- Works in the boiler of an oil diffusion pump. It holds back splashes of boiling oil, and makes returning oil pass slowly toward the middle, so that light fractions boil off on the way.
- Datum: the boiler floor and the pump's axis. Cold oil stands 20 mm deep.
- It is located by a groove in the steel floor, Ø268 to Ø276 and 2 mm deep.
- Inside it stands a bell, Ø164 and 48 mm high at its shoulder. Vapour rising between the two feeds jets through openings of 11,000 mm² in all, and must not be throttled before them.
- Outside it is the jet stack's base, 392 mm in bore up to 31 mm above the floor, then narrowing to 296 mm at 66 mm.
- Silicone oil at 245 °C, under vacuum; no load but its own weight.
- It is lifted out by hand for washing. We need 200 a year.

Returning oil should go under this wall and splashes should not go over it. So it is a plain ring with low holes and a lip turned inward at the top.

The wall is Ø274 outside and ends 50 mm above the floor, 30 mm above the cold oil. Six 8 mm holes, centred 5 mm above the floor, pass oil from the bottom of the pool.

The lip reaches in to Ø210 and covers 63% of the oil surface between wall and bell. The ring that stays open is π × (105² − 82²) = 13,500 mm², 1.2 times the jets' feed openings, so it doesn't throttle them. The lip also stiffens the thin wall.

I spin it from 2 mm aluminium 3003, which is soft, light to lift and needs only a simple mandrel. From cold to 245 °C it outgrows the steel floor by about 0.2 mm a side. The groove's 1 mm of play takes that.

The model, in build123d:

```python
"""Splash baffle. z = 0 is the underside of its lip, 48 mm above the boiler floor."""

from build123d import *

BORE = 400
SPUN, SPUN_R = 2, 6  # wall and corner radius
OIL_HOLE = 8
OIL_HOLES = 6
OIL_HOLE_Z = 7
SPLASH_R = 135
SPLASH_H = 50
SPLASH_HOLE = 210
UP = (Align.CENTER, Align.CENTER, Align.MIN)
SPLASH = [(SPLASH_HOLE / 2, 0), (SPLASH_R, 0), (SPLASH_R, -SPLASH_H)]


def spun_section(corners, wall):
    with BuildSketch(Plane.XZ) as section:
        with BuildLine():
            FilletPolyline(*corners, radius=SPUN_R)
            offset(amount=wall, side=Side.LEFT)
        make_face()
    return section.sketch


def radial(z, count):
    """Places round the axis at height z, each with its own z pointing outward."""
    return [Pos(0, 0, z) * Rot(0, 0, (k + 0.5) * 360 / count) * Rot(0, 90, 0) for k in range(count)]


def spun(corners, wall=SPUN):
    with BuildPart() as part:
        revolve(spun_section(corners, wall), Axis.Z)
    return part.part


corners = SPLASH

with BuildPart() as part:
    add(spun(corners))
    with Locations(*radial(OIL_HOLE_Z + corners[-1][1], OIL_HOLES)):
        Cylinder(OIL_HOLE / 2, BORE, align=UP, mode=Mode.SUBTRACT)

result = part.part
```
